The lid of a drive wheel's gear case also carries the motor and the wheel's encoder. Datum: wheel axis and joint face; x forward, y up, z out toward the motor. Into the case go M8 screws at (−52, ±34.5), (35, ±52.5), (166, ±13), the last pair under the motor, and 6 mm dowels at (−35, 52.5), (116, −51). Inside, a 52 mm bearing cup with its shim ends at z 6 on the wheel axis and pushes with up to 4 kN sideways and 5 kN outward; a 40 × 12 bearing spans z −9 to 3 at x 62.1. The motor at x 118.4 brings an 80 × 6 spigot, a 25 mm pinion and a face at z 14, with M8 screws at radius 57.5, angles 65, 115, 245, 295. On the wheel axis sit a 30 × 7 lip seal and, at z 18, the encoder's M3 screws on radius 32.5. Nothing may pass y 59. 400 a year.

Two bearings need deep seats, but the rest of the lid does not. I make a 14 mm plate with a 9 mm land on its inner side, 66 mm wide, which holds both seats. A 4 mm boss outside gives the lip seal its depth. Sand-cast iron forms this in one piece and matches a stiff case.

The motor's spigot seat and the 40 mm bearing's seat overlap in plan; at least 3.3 mm of iron stays between them. A 40 mm hole lets the pinion through.

The two screws under the motor get counterbores 5 mm deep. Low button heads then lie below the motor's face and still clamp 9 mm. The dowel holes are a sliding fit, so the lid lifts off. Two M6 threads push it off its sealant. M12 ports above and below the encoder fill and drain the oil.

The part in CadQuery (millimetres):

```python
"""Cover."""

import math
import cadquery as cq

EDGE = 0.5  # lead-in chamfer
SLIP_FIT = 0.03
SEAL_SINK = 0.5  # a seal's back lies just under the face
CLEARANCE = {3: 3.4, 4: 4.5, 5: 5.5, 8: 9}
PITCH = {2.5: 0.45, 3: 0.5, 4: 0.7, 5: 0.8, 6: 1, 8: 1.25}
HELIX = 15
FAST_MODULE = 1.25
MOTOR_TEETH = 17
LAY_GEAR_TEETH = 70
SLOW_MODULE = 2
LAY_PINION_TEETH = 13
OUTPUT_TEETH = 47
LAY_X = SLOW_MODULE * (LAY_PINION_TEETH + OUTPUT_TEETH) / 2 / math.cos(math.radians(HELIX))
MOTOR_X = LAY_X + FAST_MODULE * (MOTOR_TEETH + LAY_GEAR_TEETH) / 2 / math.cos(math.radians(HELIX))
B30205 = (25, 52, 16.25)
B6203 = (17, 40, 12)
STUB_SEAL = (15, 30, 7)
TAIL_CAGE_ROOM = (45, 3)
BOX_HALF = 59
BOX_T = 76
LAY_RELIEF_D = 33
LAY_RELIEF_DEPTH = 1
COVER_T, COVER_CORNER_R, COVER_EDGE_R, COVER_SHOULDER_X, COVER_END_X = 14, 28, 2, 146, 180
BOSS_D, BOSS_H = 73, 4
COVER_M = 8
COVER_BORE_D = 15
COVER_BORE_DEPTH = 7
COVER_SCREWS = [(x, side * y) for x, y in ((-52, 34.5), (35, 52.5)) for side in (1, -1)]
COVER_NOTCH_ANGLES = (180, 180, 90, 270)
NOSE_SCREWS, NOSE_BORE_DEPTH = [(166, 13), (166, -13)], 5  # button heads lie under the motor and leave 9 of grip
DOWELS = [(-35, 52.5), (116, -51)]
DOWEL_D = 6
PLUG_Y = 47
PLUG_M = 12
PLUG_SEAT_D = 19
PLUG_SEAT_DEPTH = 3
PLATEAU_H, PLATEAU_D, SHIM_T, LAY_PLAY, STUB_LIP_D, PINION_WAY_D = 9, 66, 1, 0.2, 24, 40
JACK_HOLES, JACK_M = [(116, 51), (47, -53.5)], 6  # threads that lift the cover off its sealant; they stand clear of the sealing land
S_COVER_FACE = BOX_T + COVER_T
S_BOSS = S_COVER_FACE + BOSS_H
S_STUB_SEAL = S_BOSS - SEAL_SINK
S_TAIL_END = BOX_T + 5
FLANGE_R, FLANGE_M, FLANGE_ANGLES = 57.5, 8, (65, 115, 245, 295)
SPIGOT_D = 80
SPIGOT_L = 6
ARM_SCREW_R = 32.5
ARM_M = 3
ARM_TAP_DEPTH = 7
BOSS_HOLES = [(r, a) for r in (ARM_SCREW_R, 24) for a in (0, 90, 180, 270)]


def polar(radius, angle):
    return radius * math.cos(math.radians(angle)), radius * math.sin(math.radians(angle))


def turned(points):
    """A half section of (radius, z), revolved about Z."""
    return cq.Workplane("XZ").polyline(points).close().revolve(360, (0, 0), (0, 1))


def stepped_bore(start, rows):
    """A bore through rows of (diameter, end), with a lead-in at its two mouths."""
    first, (last, top) = rows[0][0] / 2, rows[-1]
    points = [(0, start), (first + EDGE, start), (first, start + EDGE)]
    for (d, end), (next_d, _) in zip(rows, rows[1:]):
        points += [(d / 2, end), (next_d / 2, end)]
    points += [(last / 2, top - EDGE), (last / 2 + EDGE, top), (0, top)]
    return turned(points)


def seat(d, depth, edge=EDGE):
    """A flat-bottomed bore with a lead-in."""
    return turned([(0, -depth), (d / 2, -depth), (d / 2, -edge), (d / 2 + edge, 0), (0, 0)])


FLANGE_SCREWS = [(MOTOR_X + x, y) for x, y in (polar(FLANGE_R, a) for a in FLANGE_ANGLES)]
PLUGS = [(0, PLUG_Y), (0, -PLUG_Y)]
COVER_AXLE_BORE = [(B30205[1], S_TAIL_END + SHIM_T - BOX_T), (TAIL_CAGE_ROOM[0], S_TAIL_END + TAIL_CAGE_ROOM[1] - BOX_T),
                   (STUB_LIP_D, S_STUB_SEAL - STUB_SEAL[2] - BOX_T), (STUB_SEAL[1], COVER_T + BOSS_H)]
DOWEL_SLIP_D = DOWEL_D + SLIP_FIT  # the dowels stay in the housing
LAY_SEAT_DEPTH = B6203[2] + LAY_PLAY
SPIGOT_DEPTH = SPIGOT_L + 0.5


def cover_outline():
    end_half = BOX_HALF - (COVER_END_X - COVER_SHOULDER_X)
    upper = [(COVER_END_X, end_half), (COVER_SHOULDER_X, BOX_HALF), (-BOX_HALF, BOX_HALF)]
    corners = upper + [(x, -y) for x, y in reversed(upper)]
    return (
        cq.Sketch()
        .polygon(corners + corners[:1])
        .vertices("not (>X or <X)").fillet(8).reset()
        .vertices(">X").fillet(40).reset()
        .vertices("<X").fillet(COVER_CORNER_R).reset()
    )


boss = (
    cq.Workplane("XY", origin=(0, 0, COVER_T))
    .circle(BOSS_D / 2)
    .extrude(BOSS_H)
    .faces(">Z").edges().fillet(COVER_EDGE_R)
)
plateau = (
    cq.Workplane("XY", origin=(LAY_X / 2, 0, 0))
    .slot2D(LAY_X + PLATEAU_D, PLATEAU_D)
    .extrude(-PLATEAU_H)
)
lay_seat = seat(B6203[1], LAY_SEAT_DEPTH).rotate((0, 0, 0), (1, 0, 0), 180).translate((LAY_X, 0, -PLATEAU_H))
lay_relief = (
    cq.Workplane("XY", origin=(LAY_X, 0, -PLATEAU_H))
    .circle(LAY_RELIEF_D / 2)
    .extrude(LAY_SEAT_DEPTH + LAY_RELIEF_DEPTH)
)
spigot_seat = seat(SPIGOT_D, SPIGOT_DEPTH, 2 * EDGE).translate((MOTOR_X, 0, COVER_T))

cover = (
    cq.Workplane("XY")
    .placeSketch(cover_outline())
    .extrude(COVER_T)
    .faces(">Z").edges().fillet(COVER_EDGE_R)
    .union(boss)
    .union(plateau)
    .cut(stepped_bore(-PLATEAU_H, COVER_AXLE_BORE))
    .cut(lay_seat)
    .cut(lay_relief)
    .cut(spigot_seat)
)

notches = []
for (x, y), angle in zip(COVER_SCREWS, COVER_NOTCH_ANGLES):
    dx, dy = polar(COVER_BORE_D / 2, angle)
    notches.append((x + dx, y + dy))

cover = (
    cover.copyWorkplane(cq.Workplane("XY", origin=(0, 0, COVER_T)))
    .pushPoints([(MOTOR_X, 0)]).hole(PINION_WAY_D)
    .pushPoints(COVER_SCREWS).cboreHole(CLEARANCE[COVER_M], COVER_BORE_D, COVER_BORE_DEPTH)
    .pushPoints(NOSE_SCREWS).cboreHole(CLEARANCE[COVER_M], COVER_BORE_D, NOSE_BORE_DEPTH)
    .pushPoints(notches).rect(COVER_BORE_D, COVER_BORE_D).cutBlind(-COVER_BORE_DEPTH)
    .pushPoints(FLANGE_SCREWS).hole(CLEARANCE[FLANGE_M])
    .pushPoints(DOWELS).hole(DOWEL_SLIP_D)
    .pushPoints(JACK_HOLES).hole(JACK_M)
    .pushPoints(PLUGS).cboreHole(PLUG_M, PLUG_SEAT_D, PLUG_SEAT_DEPTH)
)

# blind threads, drilled two pitches deeper
cover = (
    cover.copyWorkplane(cq.Workplane("XY", origin=(0, 0, COVER_T + BOSS_H)))
    .pushPoints([polar(r, a) for r, a in BOSS_HOLES])
    .cboreHole(ARM_M - PITCH[ARM_M], ARM_M, ARM_TAP_DEPTH, ARM_TAP_DEPTH + 2 * PITCH[ARM_M])
)

result = cover
```
